Tape is parted on a fixed toothed blade at the tip of a winder's lower jaw, and this moving part keeps fingers off the teeth until the tape itself pushes it aside by 70°. From the axis of its post and the jaw's front face, the post offers a 4.94 mm journal from 0.4 to 5.6 mm forward; the teeth run parallel to it, 13.6 mm away at 148°, from 3 to 32 mm behind the face; a flat on the jaw, 6.5 mm from the axis and facing 210°, can serve as a stop; and a return spring ends in a 0.6 mm wire leg at (−1, 3.75). The tape may pull with 20 N once the travel is used up; yearly need is 200.

Only the front of the post is free, so an arm swings there and a bar reaches back from it along the teeth. The bar extends 33 mm behind the arm and runs along the blade's whole length. At rest it points to 168°, with its inner face 15.5 mm from the axis, about 3 mm from the teeth. They lie 13.6 × sin 20° = 4.7 mm to the side of its middle line. A plain bar, as wide as the arm, would reach only 3.5 mm, and a finger that slides along it would meet the teeth. So the bar has a 2 mm lip on that side at its inner face, which is 9 mm wide. With its edge rounded, the lip reaches 5.1 mm and covers the teeth by 0.4 mm. From there the side slopes to leave 6 mm at the outer face, so that the tape still lies on the land on top of the jaw. Grown by 2 mm all over, the bar would hold the tape more than 1 mm off this land, where the glue must take hold before the tape pushes the bar aside. Even so it only wards off a brush, for a finger that presses on it moves it as the tape does.

Arm and bar are milled from one piece of 6061-T6 and anodised. The bar is 5 mm thick. With 20 N at its free end, and counted as only 6 mm wide, it bends with 20 × 33/(6 × 5²/6) = 26 MPa.

One hole takes a 2 mm dowel at 175°, 9.2 mm from the axis. It meets the jaw's flat at both ends of the swing, 35° either side of 210°, so a single pin makes both stops. The hole is 0.02 mm wider than the pin, which is held by retaining compound. The pin is 8 mm long and flush with the arm's front, so that it ends 0.4 mm short of the blade. The full pull loads it with 20 × 18/5.25 = 69 N.

The 5 mm bore has 0.06 mm of play, and a 1 mm hole takes the spring's leg.

CAD program (build123d, mm):

```python
"""Blade guard. An arm that swings on the post, with a bar that reaches back in front of the blade's teeth.

The origin is on the post's axis in the arm's back, 0.4 mm in front of the jaw's front face; Z points forward.
"""

import math
from build123d import *

def polar(r, angle, about=(0, 0)):
    return about[0] + r * math.cos(math.radians(angle)), about[1] + r * math.sin(math.radians(angle))


SLIP = 0.02  # play of a locating fit
SEAM_EDGE = 0.3
PIN_D = 2
POST_D = 5
BLADE_ANGLE = 210
SEAT_FACE = 6.5
GUARD_ANGLE, GUARD_REACH, GUARD_W, GUARD_BAR_T, GUARD_T, GUARD_L, GUARD_R = 168, 20.5, 7, 5, 5, 38, 1
GUARD_LIP, GUARD_LIP_R, GUARD_SLOPE = 2, 0.5, 3  # the lip covers the teeth; from its edge the bar's side falls by the slope, to keep the tape down on the land
GUARD_HUB_R = 5.5
GUARD_BLEND = 5.5
CUTTER_SWING = 70
STOP_PIN = polar((SEAT_FACE + PIN_D / 2) / math.cos(math.radians(CUTTER_SWING / 2)), BLADE_ANGLE - CUTTER_SWING / 2)  # in the guard; it meets the jaw's flat at both ends of the swing
RETURN_COIL = 7.5
RETURN_KNEE = 1
RETURN_HOLE = 1
RETURN_LEGS = [(RETURN_COIL / 2, -RETURN_KNEE), (-RETURN_KNEE, RETURN_COIL / 2)]
DOWN = (Align.CENTER, Align.CENTER, Align.MAX)


def level(points, z):
    return [Pos(*p, z) for p in points]


def drill(places, d, depth):
    """Holes that run from each place down its -Z."""
    with Locations(*places):
        Cylinder(d / 2, depth, align=DOWN, mode=Mode.SUBTRACT)


def guard_bar():
    """Drawn with X along the arm and the teeth toward -Y, then turned to the arm's angle."""
    inner, side = GUARD_REACH - GUARD_BAR_T, GUARD_W / 2
    lip = side + GUARD_LIP
    corners = [(inner, -lip, GUARD_LIP_R), (GUARD_REACH, GUARD_SLOPE - lip, GUARD_R), (GUARD_REACH, side, GUARD_R), (inner, side, GUARD_R)]
    with BuildSketch() as sketch:
        Polygon(*[c[:2] for c in corners], align=None)
        for x, y, r in corners:
            fillet(sketch.vertices().sort_by_distance((x, y, 0))[0], r)
    return Rot(0, 0, GUARD_ANGLE) * sketch.sketch


def guard_arm():
    with BuildSketch() as sketch:
        Circle(GUARD_HUB_R)
        RectangleRounded(GUARD_REACH, GUARD_W, GUARD_R, rotation=GUARD_ANGLE, align=(Align.MIN, Align.CENTER))
        fillet(sketch.vertices().sort_by_distance(polar(GUARD_HUB_R, GUARD_ANGLE))[:2], GUARD_BLEND)
    return sketch.sketch


with BuildPart() as guard:
    extrude(guard_arm(), GUARD_T)
    extrude(guard_bar(), GUARD_T - GUARD_L)  # from the arm's back, so that the lip leaves no sharp inner corner in the arm's outline
    ends = guard.edges().group_by(Axis.Z)
    chamfer(ends[0] + ends[-1], SEAM_EDGE)
    for at, d in (((0, 0), POST_D), (STOP_PIN, PIN_D + SLIP), (RETURN_LEGS[1], RETURN_HOLE)):
        drill(level([at], GUARD_T), d, GUARD_T)

result = guard.part
```
